A plate on the curved front wall of a benchtop centrifuge, 116 mm in radius, marks the settings of two knobs, whose 6 mm shafts stand square to the wall 25.5 mm along the curve to either side of its middle. The left turns a 60-minute timer through 270 degrees, its 33 mm knob 2 mm off the wall; 14 mm above and below its shaft a 2 mm key must still reach M3 screws with 6.7 mm heads; the right turns a speed control through 270 degrees, with an 11.6 mm washer and nut on the wall. Its nine marks span 240 degrees, and at the last the plate must stop the knob's dog, 3 mm wide, at radius 11.3 mm and 1.5 to 3 mm off the wall, which may arrive with 250 N mm; 20,000 plates a year are wiped with 70% ethanol.

A flat printed sheet has no peg to stop the speed knob, so the plate is injection moulded in ABS, 192 x 80 mm. It is moulded to the wall's curve, as a flat plate bent on would pull at its adhesive. At 1 mm thick it leaves 0.45 mm under the knob's dog.

The peg is 2.4 mm across and 1.8 mm high. A turn of 250 N mm presses on it with 250 / 11.3 = 22 N, about 1.3 mm up: 22 × 1.3 / 1.36 = 21 MPa, roughly half of ABS's yield.

The scales are sunk 0.3 mm, so wiping can't remove them. The timer's ticks start at radius 17 mm, just outside its knob. A 12.6 mm hole lets the speed control's nut clamp the wall itself. Under the timer knob, two 3.5 mm holes pass the key but hold back the screw heads. Holes, scales and peg need no side cores.

The model, in FreeCAD:

```python
"""Panel. Its origin is the middle of its back; z points out."""

import math
import FreeCAD as App
import Part
from FreeCAD import Vector

BODY_R, RIM_Z = 117, 36  # radius and height of the centrifuge wall's lower rim
DRAFT = 1
PANEL_L, PANEL_H, PANEL_T, PANEL_Z, ADHESIVE = 192, 80, 1, 91, 0.05
PANEL_FLANK_R, PANEL_END_R, EYE_X, EYE_D = 90, 28, 92, 2.2
DIAL_X, DIAL_R, TICK_R, MINUTE_R, TICK_W, TICK_DEPTH = 25.5, 21.5, 17, 19.8, 0.5, 0.3
TIMER_SWEEP = 270
MINUTES = 60
SPEED_SWEEP = 240
SPEED_MARKS = 9
STOP_AT, STOP_D, STOP_H, DOG_W = 11.3, 2.4, 1.5, 3
SPINDLE_D = 6
TIMER_SCREWS = 28
POT_WASHER_D = 11.6
LEAN = math.tan(math.radians(DRAFT))
PANEL_R = BODY_R - (PANEL_Z - RIM_Z) * LEAN + ADHESIVE
ORIGIN, Z = Vector(0, 0, 0), Vector(0, 0, 1)


def polar(radius, angle):
    return Vector(radius * math.cos(math.radians(angle)), radius * math.sin(math.radians(angle)), 0)


def on_panel(x, y=0):
    """A frame on the panel's back, at the point x, y of its flat."""
    turn = App.Rotation(Vector(0, 1, 0), math.degrees(x / (PANEL_R + PANEL_T / 2)))
    return App.Placement(Vector(0, 0, -PANEL_R), turn) * App.Placement(Vector(0, y, PANEL_R), App.Rotation())


def arc_points(center, radius, start, sweep):
    return [center + polar(radius, start + sweep * k / 16) for k in range(17)]


def panel_outline():
    """In the flat: a straight top and bottom, and ends of three arcs each.

    Each edge is a list of points; the edges run counterclockwise.
    """
    end = Vector(PANEL_L / 2 - PANEL_END_R, 0, 0)
    angle = math.degrees(math.asin((PANEL_FLANK_R - PANEL_H / 2) / (PANEL_FLANK_R - PANEL_END_R)))
    flank = end - polar(PANEL_FLANK_R - PANEL_END_R, angle)
    half = [
        arc_points(Vector(flank.x, -flank.y, 0), PANEL_FLANK_R, -90, 90 - angle),
        arc_points(end, PANEL_END_R, -angle, 2 * angle),
        arc_points(flank, PANEL_FLANK_R, angle, 90 - angle),
        [Vector(flank.x * (1 - k / 8), PANEL_H / 2, 0) for k in range(17)],
    ]
    return half + [[Vector(-p.x, -p.y, 0) for p in points] for points in half]


def roll(start, end):
    """The layer that lies between two heights over the panel's back."""
    base = Vector(0, 0, -PANEL_H)
    layer = Part.makeCylinder(PANEL_R + end, 2 * PANEL_H, base)
    layer = layer.cut(Part.makeCylinder(PANEL_R + start, 2 * PANEL_H, base))
    return layer.rotated(ORIGIN, Vector(1, 0, 0), 90).translated(Vector(0, 0, -PANEL_R))


minutes = [(TIMER_SWEEP * (k / MINUTES - 0.5), MINUTE_R if k % 5 else DIAL_R) for k in range(MINUTES + 1)]
speeds = [(SPEED_SWEEP * (k / (SPEED_MARKS - 1) - 0.5), DIAL_R) for k in range(SPEED_MARKS)]
marks = []
for dial, radius, sweep, ticks in ((-DIAL_X, DIAL_R, TIMER_SWEEP, minutes), (DIAL_X, TICK_R, SPEED_SWEEP, speeds)):
    # the scale as a flat plate, whose underside is the profile
    arc = Part.makeCylinder(radius + TICK_W / 2, 1, ORIGIN, Z, sweep)
    arc = arc.cut(Part.makeCylinder(radius - TICK_W / 2, 1, ORIGIN, Z, sweep))
    arc = arc.rotated(ORIGIN, Z, 90 - sweep / 2)
    bars = []
    for angle, reach in ticks:
        bar = Part.makeBox(TICK_W, reach - TICK_R + TICK_W / 2, 1, Vector(-TICK_W / 2, TICK_R - TICK_W / 4, 0))
        bars.append(bar.rotated(ORIGIN, Z, -angle))
    plate = arc.multiFuse(bars).removeSplitter()
    for face in plate.Faces:
        if face.BoundBox.ZMax < 0.5:
            profile = face.transformed(on_panel(dial).toMatrix())
            mark = profile.extrude(Vector(0, 0, 5)).fuse(profile.extrude(Vector(0, 0, -5)))
            marks.extend(mark.removeSplitter().Solids)
scales = Part.makeCompound(marks).common(roll(PANEL_T - TICK_DEPTH, 2))

stop_frame = on_panel(DIAL_X) * App.Placement(ORIGIN, App.Rotation(Z, -SPEED_SWEEP / 2))
stop_center = stop_frame.multVec(Vector((DOG_W + STOP_D) / 2 + 0.1, STOP_AT - 0.3, 2 * PANEL_T))
stop = Part.makeCylinder(STOP_D / 2, 4 * STOP_H, stop_center - Vector(0, 0, 2 * STOP_H))
stop = stop.common(roll(PANEL_T / 2, PANEL_T + STOP_H + 0.3))

sections = []
for reach in (PANEL_R / 2, PANEL_R + 2):  # the outline, carried out from the housing's axis
    edges = []
    for points in panel_outline():
        curve = Part.BSplineCurve()
        curve.interpolate(
            [Vector(reach * math.tan(p.x / (PANEL_R + PANEL_T / 2)), p.y, reach - PANEL_R) for p in points]
        )
        edges.append(curve.toShape())
    sections.append(Part.Wire(edges))
panel = Part.makeLoft(sections, True, True)
panel = panel.common(roll(0, PANEL_T))
keyholes = [(-DIAL_X, side * TIMER_SCREWS / 2, 3.5) for side in (-1, 1)]
for x, y, diameter in (
    (-EYE_X, 0, EYE_D),
    (EYE_X, 0, EYE_D),
    (-DIAL_X, 0, SPINDLE_D + 2),
    (DIAL_X, 0, POT_WASHER_D + 1),
    *keyholes,
):
    center = on_panel(x, y).multVec(Vector(0, 0, PANEL_T / 2))
    panel = panel.cut(Part.makeCylinder(diameter / 2, 6, center - Vector(0, 0, 3)))
panel = panel.cut(scales)
panel = panel.fuse(stop).removeSplitter()

result = panel
Part.show(result)
```
